A roller conveyor for pallets needs its far end closed. Heights are from the floor, widths from the line's middle.

- Catch a 1500 kg pallet load that overruns at 0.2 m/s. The pallet's underside is at 500 mm and it is 1000 mm wide. Its middle runs 60 mm off the line's middle, away from the chain guard.
- Fit between two side channels with inner faces at ±676 mm and webs 4 mm thick. Each web has two 9 mm holes, 40 mm in from the line's end, at 325 and 375 mm high. Screws can only be put in from outside.
- Close the open end of a chain guard, which lies between 616 and 688 mm on one side and reaches up to 537 mm.
- The last roller ends 24 mm before the line's end. Beyond the end, 100 mm is free.
- Hands touch the edges.
- 20 a year.

The overrunning load brings 0.5 x 1500 x 0.2² = 30 J. A stiff stop would turn that into a large force, so I let a plate bow. A pallet is stiff, so it presses near its two edges, 108 and 228 mm from the supports. Taken as a strip 300 mm high and 8 mm thick across 1336 mm, with half the force at each edge, the plate gives about 350 N/mm at the pallet's middle. It stops the load in 13 mm at 4.6 kN and about 150 N/mm², below S235's yield. The pallet meets only the top 80 mm, so this has to be tested.

It is laser cut and folded into a shallow U, which needs no tooling at 20 a year. The two flanges lie inside the webs. Their four holes are tapped M8, and 8 mm of plate gives one diameter of thread for screws from outside.

The wall rises to 580 mm, 80 mm above the pallet's underside. Above 408 mm it widens to ±691 mm, and one of these ears covers the chain guard's end. The outline is broken 0.3 mm for hands.

The model, in CadQuery:

```python
"""End plate. It closes the last module and its chain guard, and stops the pallet; x from the module's middle."""

import cadquery as cq

EDGE_BREAK = 0.3  # on the cut edges of sheets that a hand meets
ROLLERS = 15
ROLLER_PITCH = 129
MODULE = ROLLERS * ROLLER_PITCH
LINE_HALF = 676
CHANNEL_Z = (280, 495)
END_PLATE_Z, END_PLATE_T, END_SCREWS = (CHANNEL_Z[0], 580), 8, [(MODULE / 2 - 40, z) for z in (325, 375)]
END_FLANGE = (65, 400)
END_EAR = 15

t, x, inward, (low, top) = END_PLATE_T, -MODULE / 2 - 10, END_FLANGE[0] - MODULE / 2, END_PLATE_Z
high, radius = END_FLANGE[1], 12
CORNER = (False, True, False)


def on_rim(edge):
    """True for the sheet's outline on either side, not for edges across its thickness or along its bends."""
    c = edge.Center()
    across = abs(c.x - (x + t / 2)) < 0.01 or abs(abs(c.y) - (LINE_HALF - t / 2)) < 0.01
    bend = abs(c.z - (low + high) / 2) < 0.01 and c.x < inward - 0.01
    return not (across or bend)


# the folded sheet: a wall with a flange at each end
inside = (
    cq.Workplane(origin=(x + t, 0, low))
    .box(inward - x - t, 2 * (LINE_HALF - t), high - low, centered=CORNER)
    .edges("|Z and <X")
    .fillet(radius)
)
flanges = (
    cq.Workplane(origin=(x, 0, low))
    .box(inward - x, 2 * LINE_HALF, high - low, centered=CORNER)
    .edges("|Z and <X")
    .fillet(radius + t)
    .cut(inside)
)

# the wall goes up past the bends of its flanges, and out to its ears
web = cq.Workplane(origin=(x, 0, low)).box(t, 2 * (LINE_HALF - 2 * t - radius), top - low, centered=CORNER)
ears = (
    cq.Workplane(origin=(x, 0, high + t))
    .box(t, 2 * (LINE_HALF + END_EAR), top - high - t, centered=CORNER)
    .edges("|X and <Z")
    .fillet(3)
    .edges("|X and >Z")
    .fillet(6)
)
piece = flanges.union(web.union(ears)).edges().filter(on_rim).chamfer(EDGE_BREAK)

screws = (
    cq.Workplane("XZ")
    .pushPoints([(-a, z) for a, z in END_SCREWS])
    .circle(8 / 2)
    .extrude(LINE_HALF + t, both=True)
)

result = piece.cut(screws)
```
